- Dust bin of a floor robot: holds 50 g of dust in at least 125 ml. Dust must not fall back down the inlet. The owner lifts it out, sees the contents and rinses it.
- Datum: robot's centre line and middle; z = 0 at the pocket's floor.
- Pocket at z 45.5: x ±61, y −61 to 104, corners R12 front and R24 rear, walls leaning in 1.5° downward. Behind y 15 its floor steps up to z 21.5 (foot R4, brow R3.2).
- Air enters from below: 46 mm wide, y −53 to −46.4; foam round it stands 1 mm high.
- Air leaves at y 66 into a 44 mm inlet; foam ring 45 to 54 mm across, top at z 23. Squeeze both foams by 1 mm.
- Soft filter cap over the outlet, bore 58.8 mm.
- A 1.5 mm cover lies on top, held down at z 44.5.
- Finger recesses: x to ±83, y 20 to 48, down to z 27.5.
- 100,000 a year.

The owner should see the dust, so the bin is moulded in clear polystyrene with 1.5 mm walls. It follows the stepped pocket with 0.6 mm of play all round, and the pocket's 1.5° lean serves as mould draft.

The underside lies at z 0 and the rear shelf at z 22, which squeezes each foam by 1 mm. The rim at z 43 puts the cover under its hold-down.

Air comes up a riser that ends at z 21. Dust settles round it and can't fall back when the air stops. Up to that height the deep part holds 116 × 71 × 19.5 mm, about 150 ml once the riser is taken off.

A kerb 60 mm across and 3 mm high stretches the filter cap by 2%, so it stays on without clips. Two lugs at the rim, 16 mm wide, reach out to x ±66. That leaves 17 mm beside each for a finger to hook under it.

CAD program (FreeCAD, mm):

```python
"""Bin. Here z = 0 is the ground under the robot, so the pocket's floor, the brief's z = 0, lies at z = 23; x and y are the brief's."""

import FreeCAD as App
import Part
from FreeCAD import Vector
from math import asin, cos, degrees, radians, sin, tan

WALL = 2
THIN = 1.5
CORE_DRAFT, LEAD_IN, ROOT_R = 0.6, 0.3, 0.5
CORNER_R = 0.8
BODY_R = 140
THROAT = (46, -46.4, -51.4, -53)  # air inlet: width, and y of its rear edge, its front corners and its arch
FAN = (0, 66)
INLET_R = 22
POCKET_W, POCKET_Y, POCKET_DRAFT = 122, (-61, 16, 104), 1.5  # front, step and rear
POCKET_FLOOR = 23
LID_SEAT = 68.5
STEP_R = (4, 3.2)  # the pocket's step is round at its foot and its brow
SCOOP_Y = 34
LUG_X = 66
BIN_PLAY = 0.6
BIN_SHELF = 45
BIN_TOP = 66
WEIR_TOP = 44
FILTER_R = 30
KERB_H = 3
UP = Vector(0, 0, 1)


def lean(height, draft):
    return abs(height) * tan(radians(draft))


def outline(*corners):
    """A closed outline through corners (u, v) or (u, v, fillet radius)."""
    points = [Vector(corner[0], corner[1], 0) for corner in corners]
    bends = []
    for i, (u, v, *radius) in enumerate(corners):
        point = points[i]
        if radius:
            r = radius[0]
            back = (points[i - 1] - point).normalize()
            ahead = (points[(i + 1) % len(points)] - point).normalize()
            half = back.getAngle(ahead) / 2
            inward = (back + ahead).normalize()
            reach = r / tan(half)
            bends.append((point + back * reach, point + inward * (r / sin(half) - r), point + ahead * reach))
        else:
            bends.append((point, None, point))
    edges = []
    for i, (start, middle, end) in enumerate(bends):
        edges.append(Part.makeLine(bends[i - 1][2], start))
        if middle:
            edges.append(Part.Arc(start, middle, end).toShape())
    return Part.Face(Part.Wire(edges))


def rim(arcs, z):
    """A closed wire at height z through arcs (x, y, radius, first angle, last angle), with straight lines between them."""
    bends = [Part.makeCircle(r, Vector(x, y, z), UP, first, last) for x, y, r, first, last in arcs]
    edges = []
    for bend, following in zip(bends, bends[1:] + bends[:1]):
        edges.append(bend)
        end = bend.valueAt(bend.LastParameter)
        start = following.valueAt(following.FirstParameter)
        if end.distanceToPoint(start) > 1e-6:
            edges.append(Part.makeLine(end, start))
    return Part.Wire(edges)


def drafted(arcs, z0, z1, draft):
    """Extrudes an outline from z0, where it has its size, to z1; it narrows on the way."""
    inset = lean(z1 - z0, draft)
    near = rim(arcs, z0)
    far = rim([(x, y, r - inset, first, last) for x, y, r, first, last in arcs], z1)
    faces = [Part.Face(near), Part.Face(far)]
    for e0, e1 in zip(near.Edges, far.Edges):
        a0, b0 = e0.valueAt(e0.FirstParameter), e0.valueAt(e0.LastParameter)
        a1, b1 = e1.valueAt(e1.FirstParameter), e1.valueAt(e1.LastParameter)
        if isinstance(e0.Curve, Part.Circle):
            angle = degrees(e0.LastParameter - e0.FirstParameter)
            faces.append(Part.makeLine(a0, a1).revolve(e0.Curve.Center, UP, angle))
        else:
            faces.append(Part.Face(Part.makePolygon([a0, b0, b1, a1, a0])))
    return Part.makeSolid(Part.makeShell(faces))


def duct_outline(sizes, grow=0):
    width, rear, corner, front = sizes
    rise = corner - front
    radius = (width ** 2 / 4 + rise ** 2) / (2 * rise)
    r = 1.5
    x = width / 2 - r
    half = asin(x / (radius - r))
    y = front + radius - (radius - r) * cos(half)
    half = degrees(half)
    return [
        (x, rear - r, r + grow, 0, 90),
        (-x, rear - r, r + grow, 90, 180),
        (-x, y, r + grow, 180, 270 - half),
        (0, front + radius, radius + grow, 270 - half, 270 + half),
        (x, y, r + grow, 270 + half, 360),
    ]


def pocket(grow, top, deep, shelf, blend):
    """The stepped tub that the shell's pocket and the bin share: deep at the front, shallow over the fan."""
    foot_r, brow_r, step = STEP_R[0] + grow, STEP_R[1] - grow, POCKET_Y[1] + grow
    step_at = lambda z: step - lean(LID_SEAT - z, POCKET_DRAFT)
    grow += lean(top - LID_SEAT, POCKET_DRAFT) * (1 if top > LID_SEAT else -1)
    half, front, rear = POCKET_W / 2 + grow, POCKET_Y[0] - grow, POCKET_Y[2] + grow
    side_view = outline((-BODY_R, top + 1), (-BODY_R, deep), (step_at(deep), deep, foot_r), (step_at(shelf), shelf, brow_r), (BODY_R, shelf), (BODY_R, top + 1))
    side_view.Placement = App.Placement(Vector(-BODY_R, 0, 0), App.Rotation(Vector(1, 1, 1), 120))
    front_r, rear_r = 12 + grow, 24 + grow
    tub = drafted([
        (half - rear_r, rear - rear_r, rear_r, 0, 90),
        (rear_r - half, rear - rear_r, rear_r, 90, 180),
        (front_r - half, front + front_r, front_r, 180, 270),
        (half - front_r, front + front_r, front_r, 270, 360),
    ], top, deep - 1, POCKET_DRAFT)
    tub = tub.common(side_view.extrude(Vector(2 * BODY_R, 0, 0)))
    bottom = [e for e in tub.Edges if abs(e.CenterOfMass.z - deep) < 0.01]
    return tub.makeFillet(blend, [min(bottom, key=lambda e: e.CenterOfMass.y)])  # runs on all round the bottom, and over the step


floor, shelf = POCKET_FLOOR + THIN, BIN_SHELF + THIN
dust_bin = pocket(-BIN_PLAY, BIN_TOP, POCKET_FLOOR, BIN_SHELF, 1.8)

# finger lugs
lugs = Part.makeBox(2 * LUG_X, 16, WALL, Vector(-LUG_X, SCOOP_Y - 8, BIN_TOP - WALL))
lugs = lugs.makeFillet(2, [e for e in lugs.Edges if abs(e.Length - WALL) < 0.01])
dust_bin = dust_bin.fuse(lugs).removeSplitter()
dust_bin = dust_bin.cut(pocket(-BIN_PLAY - THIN, BIN_TOP, floor, shelf, 0.6))

# the riser, which also keeps the dust from falling back
riser = drafted(duct_outline(THROAT, THIN), floor, WEIR_TOP, CORE_DRAFT)
dust_bin = dust_bin.fuse(riser).removeSplitter()
inlet = Part.makeLoft([
    rim(duct_outline(THROAT), POCKET_FLOOR),
    rim(duct_outline(THROAT, -lean(WEIR_TOP - POCKET_FLOOR, CORE_DRAFT)), WEIR_TOP),
], True, True)
dust_bin = dust_bin.cut(inlet)

kerb, seat = shelf + KERB_H, shelf + 0.7  # the filter is stretched over the kerb; the fan's gasket bears under the seat
section = outline((0, shelf), (FILTER_R, shelf), (FILTER_R, kerb - 1), (FILTER_R - 0.9, kerb), (FILTER_R - 1.7, kerb), (FILTER_R - 1.8, seat, ROOT_R), (0, seat))
section.Placement = App.Placement(Vector(*FAN, 0), App.Rotation(Vector(1, 0, 0), 90))
dust_bin = dust_bin.fuse(section.revolve(Vector(*FAN, 0), UP, 360)).removeSplitter()
dust_bin = dust_bin.cut(Part.makeCylinder(INLET_R, seat - BIN_SHELF, Vector(*FAN, BIN_SHELF)))

# the inside corners round the feet of the riser and the kerb
riser_foot = [
    e for e in dust_bin.Edges
    if abs(e.CenterOfMass.z - floor) < 0.01 and abs(e.CenterOfMass.x) < 25 and -55 < e.CenterOfMass.y < -44
]
dust_bin = dust_bin.makeFillet(CORNER_R, riser_foot)
kerb_foot = [
    e for e in dust_bin.Edges
    if abs(e.CenterOfMass.z - shelf) < 0.01 and isinstance(e.Curve, Part.Circle) and abs(e.Curve.Radius - FILTER_R) < 0.01
]
dust_bin = dust_bin.makeFillet(LEAD_IN, kerb_foot)

result = dust_bin
Part.show(result)
```
